Welding current of 350 A passes through the torch, and none of it may reach the robot. This piece joins the two mechanically and parts them electrically. Its datum is the tool flange's front face, with angles as seen from the front.
- Tool flange: spigot 62 across and 5 high; eight M4 threads, 8 deep, on a 56 circle from 22.5°; a 4 mm dowel at 90° on that circle, 4 proud.
- Torch mount: 76 across, with a 39.9 spigot 5 long; a flange 6 thick with four M5 screws, 16 long, on a 64 circle from 65°; a 4 mm dowel at radius 32, 180°.
- The torch cable's fitting, up to 35 across, passes through the middle.
- The torch weighs 2 kg, with its centre about 100 ahead.
- It sits near the arc's heat and spatter.
- Yearly need: 3,000.

No screw may bridge the two sides, so each side gets its own. Four M4 hold the insulator to the robot, using every second thread of the flange. Their heads sit in counterbores 9 deep, which leaves 5 of air to the torch mount. The torch's M5 screws go into threads in the insulator itself and end 6 short of the flange's face. The two dowels enter from opposite faces at different angles and don't meet.

The body is 16 thick to make room for this. A skirt reaches 4 back over the 62 spigot and centres the piece, staying 1 clear of the shoulder behind. The 40 bore centres the mount's spigot and passes the cable's fitting. The outside is 76, flush with the mount.

Phenolic laminate insulates, bears heat and holds a thread for a 2 kg torch. It is turned from a disc sawn out of flat laminated sheet, 25 thick for the 20 of body and skirt, then drilled, tapped and reamed. So the plies lie across the screws; in rolled tube they would run along them, and the M5 threads could split them apart.

CAD program (CadQuery, mm):

```python
"""Torch insulator."""

import math
import cadquery as cq


def polar(r, angle):
    return r * math.cos(math.radians(angle)), r * math.sin(math.radians(angle))


def bolt_circle(pcd, count, start=None):
    return [polar(pcd / 2, (180 / count if start is None else start) + k * 360 / count) for k in range(count)]


PITCH = {3: 0.5, 4: 0.7, 5: 0.8, 6: 1, 8: 1.25, 10: 1.5, 12: 1.75, 16: 1.5, 20: 1.5}  # ISO metric coarse; M16 and M20 fine, for glands and fittings
TAP_DRILL = {3: 2.5, 4: 3.3, 5: 4.2, 6: 5, 8: 6.8, 10: 8.5, 12: 10.2, 16: 14.5, 20: 18.5}
CLEAR = {3: 3.4, 4: 4.5, 5: 5.5, 6: 6.6, 8: 9, 10: 11, 16: 18}
POINT = 140  # carbide drills
LEAD = 0.5  # lead-in chamfers


def turned(profile):
    """Revolves the corners (diameter, height) about the Z axis."""
    return cq.Workplane("XZ").polyline([(d / 2, z) for d, z in profile]).close().revolve(360, (0, 0), (0, 1))


def cutter(d, depth, drill, drilled):
    """The room that one blind hole takes out, down from the origin; depth: of the full size."""
    tip = drill / 2 / math.tan(math.radians(POINT / 2))
    return turned([(0, 0), (d, 0), (d, -depth), (drill, -depth), (drill, -drilled), (0, -drilled - tip)])


FLANGE_SPIGOT = 62
FLANGE_PCD = 56
FLANGE_SCREWS, FLANGE_PIN = bolt_circle(FLANGE_PCD, 8), (0, FLANGE_PCD / 2)
INSULATOR_T = 16
INSULATOR_SINK = 9
TORCH_D = 76
TORCH_SCREWS = bolt_circle(64, 4, 65)
TORCH_PIN = (-32, 0)
INSULATOR = [(FLANGE_SPIGOT + 1, -4), (TORCH_D, -4), (TORCH_D, INSULATOR_T), (41, INSULATOR_T), (40, INSULATOR_T - LEAD), (40, 0), (FLANGE_SPIGOT + 0.06, 0), (FLANGE_SPIGOT + 0.06, -3.5)]

tapped = cutter(5, 11.5, TAP_DRILL[5], 11.5 + 3 * PITCH[5])
reamed = cutter(4, 5, 4 - 0.2, 5 + 1.5)

# flange screws and their counterbores
piece = (
    turned(INSULATOR)
    .copyWorkplane(cq.Workplane("XY", origin=(0, 0, INSULATOR_T)))
    .pushPoints(FLANGE_SCREWS[::2])
    .cboreHole(CLEAR[4], 8, INSULATOR_SINK)
)

# torch screws
for x, y in TORCH_SCREWS:
    piece = piece.cut(tapped.translate((x, y, INSULATOR_T)))

# dowel, from the underside
piece = piece.cut(reamed.rotate((0, 0, 0), (1, 0, 0), 180).translate((*FLANGE_PIN, 0)))

# torch dowel
piece = piece.cut(reamed.translate((*TORCH_PIN, INSULATOR_T)))

result = piece
```
